The rotating top of a small outrunner motor joins shaft, magnet ring and two folding propeller blades. Heights count from its top face, in mm. The shaft is 2 mm, ground to g5, and the upper bearing's inner ring, 2.9 outside, lies 2.4 below the top. The steel magnet ring, 17 outside and 15.9 inside, begins 1.8 below. Each blade hangs on an M2 shoulder screw 5.5 from the axis, whose thread is 2.2 long with a short plain neck under the shoulder. The windings reach up to 2.7 below the top and need cooling air. At 13,900 rpm each blade pulls outward with about 50 N, and the pair lifts about 1.2 N; design for 1.3 N. Imbalance would shake a camera. 400,000 are needed a year.

400,000 a year calls for die casting, with cuts only where fits and threads need them. A380 is light and takes an M2 thread.

The blades pull against each other, so I join their screws by a straight bridge across the top, 4.4 mm wide and 2.2 thick. That leaves 1.2 mm of metal on each side of a thread. A 0.4 mm counterbore clears the screw's neck, so its shoulder clamps; 1.8 mm of thread remains, four and a half turns. Beside the bridge two openings let air reach the windings, which stay 0.5 mm below it.

A 15.88 mm spigot, 1 mm long, centres the magnet ring. The shaft's hole is 1.98 mm for a press fit. Spigot, shoulder and hole are cut in one chucking, so magnets and shaft share an axis. A small boss in the middle rests on the bearing's inner ring alone. The bell is balanced with its magnets on.

The model, in CadQuery:

```python
"""Motor bell. z = 0 lies 6.6 mm below its top face, and z points up. Spigot, shoulder and shaft hole are cut in one chucking. With its magnets on, it is balanced to G2.5 by putty inside the spigot"""

import cadquery as cq

GAP = 0.05  # bond line, and play of pieces that lie still
BELL_D, BELL_TOP, BELL_JOINT, BRIDGE_W, BRIDGE_T = 17.0, 6.6, 4.8, 4.4, 2.2
RING_T = 0.55
RING_PLAY = 0.02
SHAFT_D = 2.0
BEARING = (2.0, 5.0, 2.5)
BEARING_Z = (-2.0, 1.7)
M16 = 1.6
M2 = 2.0
PRESS = 0.02
PITCHES = {M16: 0.35, M2: 0.4}
PIVOT_R = 5.5


def lathed(*profile):
    """A round body through (diameter, height) pairs, its axis along z."""
    points = [(0, profile[0][1]), *((d / 2, z) for d, z in profile), (0, profile[-1][1])]
    return cq.Workplane("XZ").polyline(points).close().revolve(360, (0, 0), (0, 1))


TUBE_TOP, SPIGOT_END = BEARING_Z[1] + BEARING[2], BELL_JOINT - 1

inner = BELL_D - 2 * RING_T
under = BELL_TOP - BRIDGE_T
spigot, shoulder = inner - RING_PLAY, BELL_JOINT

part = lathed(
    (spigot - 0.3, SPIGOT_END),
    (spigot, SPIGOT_END + 0.15),
    (spigot, shoulder),
    (BELL_D, shoulder),
    (BELL_D - 0.05, BELL_TOP - 0.4),
    (BELL_D - 0.8, BELL_TOP),
)
part = part.cut(lathed((inner - 2.1, SPIGOT_END - 0.1), (inner - 2.2, under)))

# cooling openings beside the bridge
bridge = (
    cq.Workplane("YZ")
    .polyline([
        (-BRIDGE_W / 2 - 0.1, under - 0.1),
        (BRIDGE_W / 2 + 0.1, under - 0.1),
        (BRIDGE_W / 2, BELL_TOP + 0.1),
        (-BRIDGE_W / 2, BELL_TOP + 0.1),
    ])
    .close()
    .extrude(9, both=True)
)
openings = lathed((inner - 2.2, under - 0.1), (inner - 1.2, BELL_TOP + 0.1)).cut(bridge)
part = part.cut(openings)

part = part.union(lathed((2.9, TUBE_TOP), (3.6, under + 0.1)))

result = (
    part.copyWorkplane(cq.Workplane("XY", origin=(0, 0, BELL_TOP)))
    .pushPoints([(0, 0)])
    .hole(SHAFT_D - PRESS)
    .pushPoints([(PIVOT_R, 0), (-PIVOT_R, 0)])
    .cboreHole(M2, M2 + 2 * GAP, PITCHES[M2], BRIDGE_T)  # the counterbore clears the screw's unthreaded neck
)
```
